Between the lid of a home battery module and the steel ledge under it there is a 2.5 mm gap to seal to IP55, for 100,000 modules a year. The lid is 671 x 346 mm with 33 mm corners and the ledge's opening 592 x 314 mm with 12 mm corners, both on one centre; through the gap stand twelve nut heads 9 mm across at (±94, ±165), (±284, ±165) and (±327.5, ±120) mm and four 13 mm across at (±306, ±71) mm, which act as hard stops. The twelve are only 1.5 mm high: the lid stands on them with dimples 1 mm deep, which are 10.2 mm across at its underside and taper to 8.2 mm. The lid is only 1.5 mm steel, held at points up to 190 mm apart, and may bow by no more than about 0.35 mm between them.

Sealing is easy here; the harder part is not lifting a thin lid. I use an extra soft foam that pushes back with only about 15 kPa. On some 44,000 mm² that is 660 N, or about 41 N for each of the sixteen screws.

The sheet is 4 mm thick and is squeezed to 2.5 mm, by 38%. Where the lid bows by 0.35 mm the gap is 2.85 mm, and 29% of squeeze is left. The bow is an estimate to be tested. The nut heads stop the lid, so tightening can't crush the foam.

It is one closed ring, cut on a steel-rule die, with no joint to leak. Its outline follows the lid and its window the ledge, to use all the width there is. The holes are 9.2 and 13.2 mm, 0.2 mm over the nut heads. The lid's dimples overlap the edges of the smaller ones by 0.5 mm, which foam this soft takes up. The narrowest web beside them is 3.4 mm, enough to cut cleanly and to seal on both sides of each screw.

The part in OpenSCAD (millimetres):

```openscad
// Lid gasket.

$fn = 96;

length = 675;
width = 350;
corner = 35;
lid_foam = 4;
rim_opening = [[592, 314], 12];  // size, corner radius
lid_nut_head = 9;
handle_nut_head = 13;
lid_inset = 2;
screw_inset = 10;
lid_size = [length - 2 * lid_inset, width - 2 * lid_inset];
lid_screws = concat(
    [for (s = [-1, 1], x = [-284, -94, 94, 284]) [x, s * (width / 2 - screw_inset)]],
    [for (s = [-1, 1], y = [-120, 120]) [s * (length / 2 - screw_inset), y]]
);
handle_x = 306;
leg_y = 71;
handle_screws = [for (x = [-handle_x, handle_x], y = [-leg_y, leg_y]) [x, y]];

module rounded_rectangle(size, r) {
    offset(r = r)
        square([size[0] - 2 * r, size[1] - 2 * r], center = true);
}

module drill(places, d) {
    for (p = places)
        translate(p)
            circle(d = d);
}

linear_extrude(height = lid_foam)
    difference() {
        rounded_rectangle(lid_size, corner - lid_inset);
        rounded_rectangle(rim_opening[0], rim_opening[1]);
        drill(lid_screws, lid_nut_head + 0.2);
        drill(handle_screws, handle_nut_head + 0.2);
    }
```
